This is the fixed half of a lid hinge on a benchtop centrifuge. Datum: the hinge axis, at the middle of the hinge.

The cabinet's rear wall has its inner face 8 mm behind the axis. Two M5 screws come through it from outside, 28 mm either side of the middle and 36 mm below the axis; their far ends cannot be reached with a spanner. The pin is 9.7 mm in diameter. The lid's own knuckle, 28 mm wide and 8 mm in outer radius, turns in the middle and needs a little end play.

Gas springs stop the lid at 70°. As a backup at 73°, two tails on the lid, 34 to 45 mm either side of the middle, come down to 9.1 mm below the axis and must land on this part. With the lid shut, the springs pull each hinge up and back with about 300 N. Indoor use; 6,000 a year.

The leaf and its knuckles are one strip of 3 mm S355, laser-cut and curled three quarters round the pin. The curl's 10 mm bore leaves the 9.7 mm pin free to turn after painting.

The strip lies flat on the rear wall, 90 mm wide and reaching 48 mm below the axis. Two clinch nuts take the screws, so nobody has to reach behind.

In the middle, a 29 mm gap gives the lid's 28 mm knuckle 0.5 mm of play each side. That leaves two knuckles, each 15.5 mm wide. If 300 N tries to unroll them, each bends with 150 N × 6.5 mm over 23 mm³, about 42 MPa.

Outside the knuckles the strip is cut off 9.1 mm below the axis. These two shoulders are where the lid's tails land at 73°, so the backup stop needs no extra piece. They stay clear through the normal 70°.

The model, in CadQuery:

```python
"""Frame leaf. The gas springs stop the open lid; just beyond, the lid leaf's two tails would land on these shoulders."""

from math import cos, radians, sin, sqrt
import cadquery as cq

CLINCH = {3: 4.2, 4: 5.4, 5: 6.4}  # holes for self-clinching nuts
LID_OPEN = 70
LEAF_T = 3
KNUCKLE_D = 10
HINGE_W = 60
KNUCKLE_W = 28
HINGE_Z = 311
HINGE_SCREW_X = 28
HINGE_SCREW_Z = 275
LEAF_W = 90
STOP_LAG = 3
KNUCKLE_PLAY = 0.5
SIDES = (-1, 1)


def curled_leaf(width, length):
    """A strip that rises along z behind the pin and curls three quarters round it."""
    r = KNUCKLE_D / 2
    outer = r + LEAF_T
    return (
        cq.Workplane("YZ")
        .moveTo(r, -length)
        .lineTo(r, 0)
        .threePointArc((-r / sqrt(2), r / sqrt(2)), (0, -r))
        .lineTo(0, -outer)
        .threePointArc((-outer / sqrt(2), outer / sqrt(2)), (outer, 0))
        .lineTo(outer, -length)
        .close()
        .extrude(width / 2, both=True)
    )


r, angle = KNUCKLE_D / 2, radians(LID_OPEN + STOP_LAG)
shoulder = (r - (r + LEAF_T) * sin(angle)) / cos(angle)

plate = cq.Workplane("XY", origin=(0, r, -48)).box(
    LEAF_W, LEAF_T, shoulder + 48, centered=(True, False, False)
)
knuckle_gap = cq.Workplane("XY").box(KNUCKLE_W + 2 * KNUCKLE_PLAY, 20, 20)
screw_holes = (
    cq.Workplane("XZ")
    .pushPoints([(s * HINGE_SCREW_X, HINGE_SCREW_Z - HINGE_Z) for s in SIDES])
    .circle(CLINCH[5] / 2)
    .extrude(-10)
)

result = curled_leaf(HINGE_W, 48).union(plate).cut(knuckle_gap).cut(screw_holes)
```
